Two cables from a trolley's travel motor, 10 and 7 mm thick, cross a flat aluminium deck and must be held there, side by side but apart, against the tug of a bogie that swivels by 20°. From the 10 mm cable's middle, which runs 48 mm over the deck, the 7 mm cable lies 14 mm to one side and 20 mm over the deck, and the deck is free from 25 mm on that side to 40 mm on the other. A fitter must be able to lay in cables that already have their plugs on; 40 of these holders are needed a year.

Plugs don't go through closed eyes, so each cable gets an open fork and is pushed in from above. The mouth is 0.8 of the cable's diameter, 8 and 5.6 mm. The sheath squeezes through and then stays put.

Both forks stand on one foot, 3 mm thick, 10 mm wide and 54.5 mm long. Each is as wide as its cable plus 3 mm a side. Two M4 screws hold the foot. They sit beside the taller fork, not under a cable, so a driver reaches them with the cables in place.

The shape is one profile, 10 mm thick, with two curved seats at different heights. At 40 a year I print it in tough black resin, which lets the fork tips give a little and needs no tool.

The part in build123d (millimetres):

```python
"""Motor comb.

The cables run along x, and z is up. The deck's top is at z = -66, the 10 mm cable's middle at y = -20, z = -17.75; the 7 mm cable lies toward -y.
"""

from collections import namedtuple
from build123d import *

DECK_TOP = -66
PLUG_SPAN = 28
DRIVE_D = 63.5
DRIVE_Z = -DRIVE_D / 2
TRAVEL_WAY_YS = (-20, -34)
COMB_X = -58
COMB_T = 10
CLEAR = {3: 3.4, 4: 4.5, 5: 5.5, 6: 6.6, 8: 9, 10: 11}
CAP_HEAD = {3: 5.5, 4: 7, 5: 8.5, 6: 10, 8: 13}
UP = (0, 0, 1)
AHEAD = (0, 1, 0)
OUT = (1, 0, 0)
Screws = namedtuple("Screws", "size length grip points side")
MOTOR_COMB_SCREWS = Screws(4, 10, 3, [(COMB_X, y, DECK_TOP + 3) for y in (-5, 9)], UP)


def facing(point, side, x_dir=None):
    """A plane at a point whose z points to that side."""
    return Plane(point, x_dir=x_dir or (AHEAD if abs(side[0]) > 0.9 else OUT), z_dir=side)


def bore(points, side, diameter, depth, start=0):
    """Holes that begin so far behind the points and run away from that side."""
    with Locations(*[facing(p, side).offset(-start) for p in points]):
        Cylinder(diameter / 2, depth, align=(Align.CENTER, Align.CENTER, Align.MAX), mode=Mode.SUBTRACT)


def clearance_for(screws, sunk=False):
    bore(screws.points, screws.side, CLEAR[screws.size], screws.grip)
    if sunk:
        bore(screws.points, screws.side, CAP_HEAD[screws.size] + 1, 20, -20)


def span(u0, u1, v0, v1):
    return [(u0, v0), (u1, v0), (u1, v1), (u0, v1)]


def along(x):
    """The plane across the cables at x: u is y, v is z, and it extrudes toward +x."""
    return Plane.YZ.offset(x)


def outline(points, radius=0, plane=Plane.XY):
    """A polygon on a plane, with one corner radius or one for each corner."""
    radii = radius if isinstance(radius, (tuple, list)) else [radius] * len(points)
    turns_left = sum(a[0] * b[1] - a[1] * b[0] for a, b in zip(points, points[1:] + points[:1])) > 0
    with BuildSketch(plane) as sketch:
        Polygon(*(points if turns_left else points[::-1]), align=None)
        for point, r in zip(points, radii):
            if r:
                fillet(sketch.vertices().sort_by_distance(point)[0], r)
    return sketch.sketch


screws = MOTOR_COMB_SCREWS
ways = [(y, DRIVE_Z + s * PLUG_SPAN / 2, d) for y, s, d in zip(TRAVEL_WAY_YS, (1, -1), (10, 7))]

x, _, top = screws.points[0]
ends = [y + s * 5 for _, y, _ in screws.points for s in (-1, 1)] + [y + s * (d / 2 + 3) for y, _, d in ways for s in (-1, 1)]
with BuildPart() as comb:
    with BuildSketch(along(x - COMB_T / 2)):
        add(outline(span(min(ends), max(ends), top - screws.grip, top)))
        for y, z, d in ways:
            add(outline(span(y - d / 2 - 3, y + d / 2 + 3, top, z + 0.3 * d)))
        for y, z, d in ways:
            with Locations((y, z)):
                Circle(d / 2, mode=Mode.SUBTRACT)
                Rectangle(0.8 * d, d, align=(Align.CENTER, Align.MIN), mode=Mode.SUBTRACT)
    extrude(amount=COMB_T)
    clearance_for(screws)

result = comb.part
```
